- A switchgear truck rolls on four of these, on flat steel tracks 880 mm apart. One person pushes it by hand.
- The axle is a fixed 16 mm pin, 75 mm above the track. A plain bronze bush runs on it, 18 mm outside and 30 mm long.
- The wheel turns between two steel walls 32 mm apart, centred over the track. The roof between them is 99 mm above the axle.
- The truck weighs up to 420 kg. On an uneven floor it can rest on two wheels: 420 x 9.81 / 2 = 2,060 N each.
- It must run true and must not drag on the walls.
- Indoor rooms with some condensation.
- 2,400 a year.

The axle's height sets the diameter at 150 mm; the rest follows from the load and the 32 mm between the walls.

- **Material and process:** C45, turned from a sawn slice and zinc-plated. Tread and bore are cut in one chucking, so that they run true to each other. No casting pattern is needed.
- **Tread:** 20 mm wide with 1.5 mm chamfers, so 17 mm bears. Line contact gives 0.418 x √(2,060/17 x 210,000/75) = about 240 MPa, which C45 carries without hardening.
- **Hub:** 31 mm wide, which leaves 0.5 mm at each wall. It is only 36 mm across, so a wheel that leans rubs close to the axle, where the drag is small. The rim stays 6 mm from the walls.
- **Bore:** 18 mm, for the pressed-in bush. The bush carries 2,060 / (16 x 30) = 4.3 MPa.
- **Disc:** solid, with a boss 80 mm across and 24 mm wide. At about 2.9 kg it is not worth lightening.

CAD program (build123d, mm):

```python
"""Wheel."""

import math
from build123d import *

def polar(centre, radius, angle):
    return (centre[0] + radius * math.cos(math.radians(angle)), centre[1] + radius * math.sin(math.radians(angle)))


def heading(a, b):
    return math.degrees(math.atan2(b[1] - a[1], b[0] - a[0]))


EDGE_BREAK = 0.3
SHEET = 4
WHEEL_D = 150
WHEEL_TREAD = 20
WHEEL_BOSS_R = 40
WHEEL_HUB_R = 18
WHEEL_BORE = 18
CARRIER_WIDTH = 40


def deflection(a, b, c):
    return (heading(b, c) - heading(a, b) + 180) % 360 - 180


def outline(corners, plane=Plane.XY):
    """A closed outline through corners (u, v) or (u, v, radius)."""
    ends = []
    for a, b, c in zip([corners[-1], *corners], corners, [*corners[1:], corners[0]]):
        radius, turn = (b[2] if len(b) > 2 else 0), deflection(a, b, c)
        back = radius * math.tan(math.radians(abs(turn) / 2))
        ends.append((polar(b, back, heading(b, a)), polar(b, back, heading(b, c)), -math.copysign(radius, turn)))
    with BuildSketch(plane) as sketch:
        with BuildLine():
            for (start, end, radius), following in zip(ends, [*ends[1:], ends[0]]):
                if radius:
                    RadiusArc(start, end, radius)
                if math.dist(end, following[0]) > 1e-6:
                    Line(end, following[0])
        make_face()
    return sketch.sketch


hub, rim, r = CARRIER_WIDTH / 2 - SHEET - 0.5, WHEEL_TREAD / 2, WHEEL_D / 2
half = [(WHEEL_BORE / 2, hub - 0.5), (WHEEL_BORE / 2 + 0.5, hub), (WHEEL_HUB_R - EDGE_BREAK, hub), (WHEEL_HUB_R, hub - EDGE_BREAK), (WHEEL_HUB_R, rim + 2),
        (WHEEL_BOSS_R - EDGE_BREAK, rim + 2), (WHEEL_BOSS_R, rim + 2 - EDGE_BREAK), (WHEEL_BOSS_R, rim), (r - 1.5, rim), (r, rim - 1.5)]
with BuildPart() as part:
    revolve(outline(half + [(u, -v) for u, v in half[::-1]], Plane.XZ))

result = part.part
```
